Between the lid and the body of a rover's electronics rack goes a soft layer that stops the lid from drumming on rough ground, one a year. The lid is 360 × 452 mm with corners of 8. The body offers two folded lips along its 348 mm sides, reaching from 201 to 221 mm either side of the centre line. Eight M4 lid screws pass at ±209 from that line, at ±37.5 and ±112.5 along it, each inside a rigid spacer 8 mm across and 4 high that fixes the gap. Parts under the lid need the middle left open.

The spacers set a gap of 4 mm, so I cut the layer from 6 mm foam. Squeezed by a third, it stays in contact when the lips aren't quite flat, and the spacers take the screws' pull.

The outline follows the lid, 360 × 452 with 8 mm corners, so no edge shows. The window is 320 × 398. The two strips over the lips are 27 wide and cover them with 2 mm to spare inward. The other two, 20 wide, join them into one frame that can't wander and drops on in one go.

Eight holes of 8.5 clear the spacers and leave nearly 6 mm of foam on the inner side.

For one piece a laser is enough; a cutting die would never pay.

CAD program (build123d, mm):

```python
"""Rack gasket, as cut. x runs along the lips and z up; the origin is in the middle of the body's underside, 314 below the top of the lips."""

from build123d import *

UP = (Align.CENTER, Align.CENTER, Align.MIN)


def rod(d, z0, z1, places=(Pos(),), mode=Mode.ADD):
    """Round bars from z0 to z1 at the places."""
    with Locations(*[at * Pos(0, 0, min(z0, z1)) for at in places]):
        Cylinder(d / 2, abs(z1 - z0), align=UP, mode=mode)


def drilled(places, d, depth):
    rod(d, 1, -depth, places, Mode.SUBTRACT)


FACING = {"+z": Rot(0, 0, 0), "-z": Rot(0, 180, 0), "+x": Rot(0, 90, 0), "-x": Rot(0, -90, 0), "+y": Rot(-90, 0, 0), "-y": Rot(90, 0, 0)}


def grid(way, xs, ys, zs):
    """Places on a face that looks that way; each of xs, ys, zs is a number or several."""
    xs, ys, zs = ([v] if isinstance(v, (int, float)) else v for v in (xs, ys, zs))
    return [Pos(x, y, z) * FACING[way] for x in xs for y in ys for z in zs]


def pm(v, about=0):
    return (about - v, about + v)


def row(count, pitch, about=0):
    return [about + (k - (count - 1) / 2) * pitch for k in range(count)]


FOAM_T = 6
FOAM_GAP = 4
RACK = (348, 442, 314)
RACK_LID = (360, 452, 3)
RACK_TOP = RACK[2] + FOAM_GAP + RACK_LID[2]
RACK_LID_SCREWS = grid("+z", row(4, 75), pm(RACK[1] / 2 - 12), RACK_TOP)

with BuildPart() as gasket:
    with BuildSketch(Plane.XY.offset(RACK[2])):
        RectangleRounded(*RACK_LID[:2], 8)
        RectangleRounded(RACK_LID[0] - 40, RACK_LID[1] - 54, 8, mode=Mode.SUBTRACT)
    extrude(amount=FOAM_T)
    drilled(RACK_LID_SCREWS, 8.5, FOAM_GAP + RACK_LID[2])

result = gasket.part
```
